- Divides a quadcopter's hull: battery below, electronics above.
- Datum: midway between the four posts, on the underside of the tray's plate; y forward, z up.
- Rests on four posts at (±33.5, ±13), z = 0, drilled for 2.2 mm screws. The main board lies above on the same four screws and needs 1.5 mm of air under its solder joints.
- The pack, 42 mm wide and 0.31 kg, slides in from the rear with its top at z = -7. It must not catch, nor rise more than 1.5 mm; carried upside down, it rests on the tray.
- Two receivers, 18 x 20 mm, are taped on top at (±12.5, 49).
- Two battery leads, 3.5 mm thick, pass side by side at (-8, -45). Their pull must stay off the solder.
- Room: y from -55 to 65; x to ±40 for y from -18 to 18, ±30 elsewhere.
- Inside the hull, -10 to 50 °C. 10,000 a year.

Carried upside down, the pack rests on this piece with only 3 N, so a 1.2 mm plate will do if ribs stiffen it. I mould it in ABS; inside the hull it sees no sun.

Two ribs run lengthwise under the plate at x = ±16 and reach down to z = -5.7, which leaves the pack 1.3 mm. Their rear ends rise at 30°, so the pack's edge slides under them and doesn't butt. Two cross ribs, 3 mm deep, stiffen the plate near the posts.

On top, a 2 mm collar round each screw hole holds the main board clear of the plate, so one screw clamps board and tray to the post. Three windows, 16 x 18 mm, take weight out of the middle. A pair of small slots beside the battery leads takes a cable tie, and the tray then bears any tug on them. The plate is 48 mm wide and spreads to 75 mm only where it reaches the posts.

The model, in FreeCAD:

```python
"""Tray. Roof of the battery bay and floor of the electronics."""

import math
import FreeCAD as App
import Part
from FreeCAD import Vector

CLEAR = 2.5
TRAY_POSTS, TRAY_Z = [(x, y) for x in (-33.5, 33.5) for y in (-13, 13)], -5
BATTERY = (42, 142, 25.5)
HEAD_ROOM = 1.3
RAIL_TOP = -37.5
RAMP = 30
BAY_TOP = RAIL_TOP + BATTERY[2] + HEAD_ROOM
TRAY_T, TRAY_COLLAR = 1.2, 2
TRAY_REAR, TRAY_RIB_X = -50, 16
TRAY_PLAN = [(-24, TRAY_REAR, 4), (24, TRAY_REAR, 4), (24, -17.5, 3), (37.5, -17.5, 4), (37.5, 17.5, 4), (24, 17.5, 3), (24, 61, 4), (-24, 61, 4), (-24, 17.5, 3), (-37.5, 17.5, 4), (-37.5, -17.5, 4), (-24, -17.5, 3)]
LEAD_D, TIE_AT, TIE = 3.5, (-8, -45), (2.5, 1)  # the tie takes the pull of the battery leads off their solder joints


def outline(corners, z=0):
    """A closed wire through corners (x, y) or (x, y, radius)."""
    edges, ends = [], []
    for before, corner, after in zip([corners[-1], *corners], corners, [*corners[1:], corners[0]]):
        p = Vector(corner[0], corner[1], z)
        a, b = [(Vector(q[0], q[1], z) - p).normalize() for q in (before, after)]
        r, half = corner[2] if len(corner) > 2 else 0, a.getAngle(b) / 2
        middle = p + (a + b).normalize() * (r / math.sin(half) - r) if r else None
        ends.append((p + a * (r / math.tan(half)), middle, p + b * (r / math.tan(half))))
    for (start, middle, end), following in zip(ends, [*ends[1:], ends[0]]):
        if middle is not None:
            edges.append(Part.Arc(start, middle, end).toShape())
        edges.append(Part.makeLine(end, following[0]))
    return Part.Wire(edges)


def oblong(x0, x1, y0, y1, *radius):
    x0, x1, y0, y1 = *sorted((x0, x1)), *sorted((y0, y1))
    return [(x0, y0, *radius), (x1, y0, *radius), (x1, y1, *radius), (x0, y1, *radius)]


def drafted(x0, x1, y0, y1, z0, z1, lean):
    """An oblong prism at z0 whose sides lean in toward z1."""
    by = abs(z1 - z0) * math.tan(math.radians(lean))
    return Part.makeLoft([outline(oblong(x0, x1, y0, y1), z0), outline(oblong(x0 + by, x1 - by, y0 + by, y1 - by), z1)], True, True)


def pin(at, d, z0, z1, lean=0.5):
    """A boss or core pin, d across at z0, that narrows toward z1."""
    return Part.makeCone(d / 2, d / 2 - (z1 - z0) * math.tan(math.radians(lean)), z1 - z0, Vector(*at, z0))


def rib(x, thickness, profile, foot):
    """A drafted rib along y. profile: (y, z) of its free edge, from end to end; foot: the z of its root."""
    def side(sx):
        points = [*profile, (profile[-1][0] + 0.1, foot), (profile[0][0] - 0.1, foot)]
        high = max(abs(z - foot) for _, z in profile)
        corners = [Vector(x + sx * (thickness / 2 + (high - abs(z - foot)) * math.tan(math.radians(1))), y, z) for y, z in points]
        return Part.makePolygon([*corners, corners[0]])
    return Part.makeLoft([side(-1), side(1)], True, True)


def flat(corners, thickness, windows=()):
    """A plate with windows."""
    up = Vector(0, 0, thickness)
    plate = Part.Face(outline(corners)).extrude(up)
    return plate.cut([Part.Face(outline(window)).extrude(up) for window in windows])


(x, y), (width, thickness), depth = TIE_AT, TIE, BAY_TOP - TRAY_Z
windows = [oblong(-8, 8, start, start + 18, 3) for start in (-34, -9, 16)]
windows += [oblong(x + sx * LEAD_D, x + sx * (LEAD_D + thickness + 0.5), y - width / 2 - 0.4, y + width / 2 + 0.4, 0.4) for sx in (1, -1)]  # for the tie

tray = flat(TRAY_PLAN, TRAY_T, windows)
posts = [pin(at, 5, TRAY_T, TRAY_T + TRAY_COLLAR, 2) for at in TRAY_POSTS]
ramp = [(TRAY_REAR + 1, -0.1), (TRAY_REAR + 1 - depth / math.tan(math.radians(RAMP)), depth), (58, depth)]
ribs = [rib(sx * TRAY_RIB_X, 1, ramp, 0) for sx in (1, -1)]  # ribs that roof the battery's bay
ribs += [drafted(-30, 30, y - 0.5, y + 0.5, 0, -3, 1) for y in (-12.5, 12.5)]
tray = tray.multiFuse(posts + ribs).removeSplitter()
tray = tray.cut([pin(at, CLEAR, 0, 4, -0.5) for at in TRAY_POSTS])

result = tray.removeSplitter()
Part.show(result)
```
